Two steel gripper fingers, 30 mm wide and 4.76 thick, lift moulded plastic cases of 0.9 kg out of a tray. This part lines each finger's inner face so that the case neither slips nor gets scratched. The fingers reach 32 mm down the case's flat side and close with 300 N. Neighbouring cases may stand only 8.5 mm apart, and finger and lining must both go into that gap with room to spare. Eighty a year, plus spares, as it wears.

The gap decides the thickness: 8.5 - 4.76 leaves 3.7 mm, and a 1 mm sheet keeps 2.7 of that free for the finger's way in. NBR grips smooth plastic and is sold in sheets of that thickness.

The pad is 26 mm square. That leaves 2 mm of steel on each side of the finger, so that no rubber edge stands out to be peeled off, and all of it can lie within the 32 mm that the finger reaches down. At 300 N the pressure is 300 / 668 mm² = 0.45 MPa, which marks neither rubber nor case. The weight is only 8.8 N, so friction has a wide reserve. The corners are rounded to 3 mm, because a glued sheet starts to lift at a sharp corner. It is laser-cut, needs no tool, and a worn one is simply replaced.

CAD program (build123d, mm):

```python
"""Finger pad."""

from collections import namedtuple
from functools import cache
from build123d import *

LEAD_IN = 0.5
PLATE_CHAMFER = 1
PITCH = {3: 0.5, 4: 0.7, 5: 0.8, 6: 1, 8: 1.25, 10: 1.5, 12: 1.75, 16: 2}
TAP_DRILL = {3: 2.5, 4: 3.3, 5: 4.2, 6: 5, 8: 6.8, 10: 8.5, 12: 10.2, 16: 14}
FINE_PITCH = {8: 0.5, 16: 1.5}
PAD = (26, 26, 1)
Z = Vector(0, 0, 1)
REMOVE = Mode.SUBTRACT


def flipped(plane):
    return Plane(plane.origin, plane.x_dir, -plane.z_dir)


def shifted(plane, x=0, y=0, z=0):
    return Plane(plane.from_local_coords((x, y, z)), plane.x_dir, plane.z_dir)


def corners(width, height):
    return [(a * width / 2, b * height / 2) for a, b in ((1, 1), (-1, 1), (-1, -1), (1, -1))]


def outline(points, plane=Plane.XY):
    with BuildSketch(plane) as sketch:
        Polygon(*points, align=None)
    return sketch.sketch


def oblong(width, height, radius=0, plane=Plane.XY):
    with BuildSketch(plane) as sketch:
        if width == height == 2 * radius:
            Circle(radius)
        elif radius:
            RectangleRounded(width, height, radius)
        else:
            Rectangle(width, height)
    return sketch.sketch


def slab(width, height, z0, z1, radius=0, at=(0, 0), plane=Plane.XY, taper=0, mode=Mode.ADD):
    start = shifted(plane, *at, z0)
    extrude(oblong(width, height, radius, start if z1 > z0 else flipped(start)), abs(z1 - z0), taper=taper, mode=mode)


def spin(points, plane=Plane.XY, mode=Mode.ADD):
    """Revolves a half section, given as (diameter, height), about the plane's normal."""
    half = Plane(plane.origin, plane.x_dir, -plane.y_dir)
    revolve(outline([(d / 2, z) for d, z in points], half), Axis(plane.origin, plane.z_dir), mode=mode)


def tap_drill_depth(m, depth):
    return depth + 2 * PITCH[m]


@cache
def cutter(kind, d, depth, width, height):
    with BuildPart() as room:
        if kind == "arc":
            with BuildSketch():
                with BuildLine(mode=Mode.PRIVATE) as middle:
                    CenterArc((0, 0), width, -height, 2 * height)
                SlotArc(middle.line.edge(), d)
            extrude(amount=depth, dir=-Z)
        elif width:
            slab(width, height, -depth, 0, d / 2)
        elif kind in ("tap", "fine"):
            core, end = (TAP_DRILL[d], tap_drill_depth(d, depth)) if kind == "tap" else (d - FINE_PITCH[d], depth + 2 * FINE_PITCH[d])
            spin([(0, 0), (d, 0), (d, -depth), (core, -depth), (core, -end), (0, -end - 0.3 * core)])
        elif kind == "seat":
            spin([(0, 0), (d + 2 * LEAD_IN, 0), (d, -LEAD_IN), (d, -depth), (0, -depth)])
        else:
            spin([(0, 0), (d, 0), (d, -depth), (0, -depth - 0.3 * d * (kind in ("drill", "ream")))])
    return room.part.solid()


def machine(cuts):
    """Takes the features off the piece that is being built."""
    if cuts:
        add([cutter(cut.kind, *cut[2:]).moved(cut.plane.location) for cut in cuts], mode=REMOVE)


Flat = namedtuple("Flat", "thickness points radius cuts", defaults=(0, ()))


def flat(sheet, chamfered=()):
    """chamfered: the heights at which the outline's edge is taken off."""
    with BuildPart() as piece:
        with BuildSketch() as blank:
            Polygon(*sheet.points, align=None)
            if sheet.radius:
                fillet(blank.vertices(), sheet.radius)
        extrude(amount=sheet.thickness, dir=Z)
        for z in chamfered:
            chamfer(piece.edges().filter_by_position(Axis.Z, z - 0.01, z + 0.01), PLATE_CHAMFER)
        machine(sheet.cuts)
    return piece.part


FINGER_PAD = Flat(PAD[2], corners(*PAD[:2]), 3)


@cache
def make_finger_pad():
    return flat(FINGER_PAD)


result = make_finger_pad()
```
